- Job: closes a window in the left cheek of a pressure washer's plastic shell.
- The shell's wall is flat there and 3 mm thick.
- Window corners at the inner face, in mm from a datum near its middle: (51.0, -18.5), (-47.4, -9.3), (-50.5, 18.6), (44.7, 11.2), each rounded 6 mm.
- The window flares toward the outside, and is 2 mm larger all round at the outer face. Only the last 0.2 mm at the inner face is straight.
- It goes in from outside, by hand, and must stay in when the machine is bumped or hosed down.
- Outdoor use, splashes and sun.
- 60,000 a year.

The panel carries no load, so the task is a cover that one push fixes for good. I mould it in PP, which bends far enough for snap barbs.

The cover plate is 2.5 mm thick and reaches 4 mm past the straight window. Beyond the 2 mm flare it still bears on 2 mm of flat wall. Its edge leans inward by 15°.

A skirt 7 mm deep and about 1.8 mm thick enters the window with 0.2 mm of clearance per side and locates the panel. On each long side a 20 mm barb reaches 0.5 mm behind the wall. Its catch lies 3.1 mm under the plate, so it clears the 3 mm wall by 0.1 mm, and its ramp runs back into the skirt to ease entry.

The back is hollow, which keeps the walls even. The face has a 0.7 mm recess.

CAD program (FreeCAD, mm):

```python
"""Left panel."""

import math

import FreeCAD as App
import Part
from FreeCAD import Vector

DRAFT = 0.6
PANEL_OUTLINE = [(-56, -23), (51, -13), (55, 23), (-48, 15)]


def pad(z0, z1, corner, taper=DRAFT, inset=0):
    """Extrudes the panel outline with round corners from z0 to z1, with draft."""
    points = [Vector(x, y, 0) for x, y in PANEL_OUTLINE]
    n = len(points)
    sides = [(points[(i + 1) % n] - points[i]).normalize() for i in range(n)]
    normals = [Vector(s.y, -s.x, 0) for s in sides]
    # the corner arcs keep their centres over the whole height
    centres = [
        points[i] + (sides[i] - sides[i - 1]) * ((inset + corner) / sides[i - 1].cross(sides[i]).z)
        for i in range(n)
    ]
    end_corner = corner - abs(z1 - z0) * math.tan(math.radians(taper))

    start, end, faces = [], [], []
    for i in range(n):
        c, c_next = centres[i], centres[(i + 1) % n]
        before, after = normals[i - 1], normals[i]
        middle = (before + after).normalize()
        slants = []
        side = []
        for edges, r, z in ((start, corner, z0), (end, end_corner, z1)):
            up = Vector(0, 0, z)
            p1 = c + before * r + up
            p2 = c + after * r + up
            p3 = c_next + after * r + up
            edges.append(Part.Arc(p1, c + middle * r + up, p2).toShape())
            edges.append(Part.LineSegment(p2, p3).toShape())
            slants.append(p1)
            side.append((p2, p3))
        slant = Part.LineSegment(slants[0], slants[1]).toShape()
        faces.append(slant.revolve(c, Vector(0, 0, 1), math.degrees(before.getAngle(after))))
        (a, b), (d, e) = side
        faces.append(Part.Face(Part.makePolygon([a, b, e, d, a])))

    faces += [Part.Face(Part.Wire(start)), Part.Face(Part.Wire(end))]
    return Part.makeSolid(Part.makeShell(faces))


BARBS = [
    (Vector(*a, 0), Vector(*b, 0))
    for a, b in (PANEL_OUTLINE[:2], PANEL_OUTLINE[2:])
]


def side_panel():
    p = (
        pad(0, 2.5, corner=10, taper=15)
        .fuse(pad(0.5, -7, corner=5.8, inset=4.2))
        .cut(pad(-8, 0, corner=4, inset=6))
        .cut(pad(3, 1.8, corner=5, inset=5, taper=20))
    )
    for a, b in BARBS:
        along = (b - a).normalize()
        inward = Vector(-along.y, along.x, 0)
        origin = (a + b) * 0.5 - along * 10
        profile = [
            origin + inward * y - Vector(0, 0, depth)
            for depth, y in [(3.1, 5), (3.1, 3.5), (6.8, 4.4), (6.8, 5)]
        ]
        barb = Part.Face(Part.makePolygon(profile + profile[:1])).extrude(along * 20)
        p = p.fuse(barb)
    return p.removeSplitter()


result = side_panel().mirror(Vector(0, 0, 0), Vector(1, 0, 0))
Part.show(result)
```
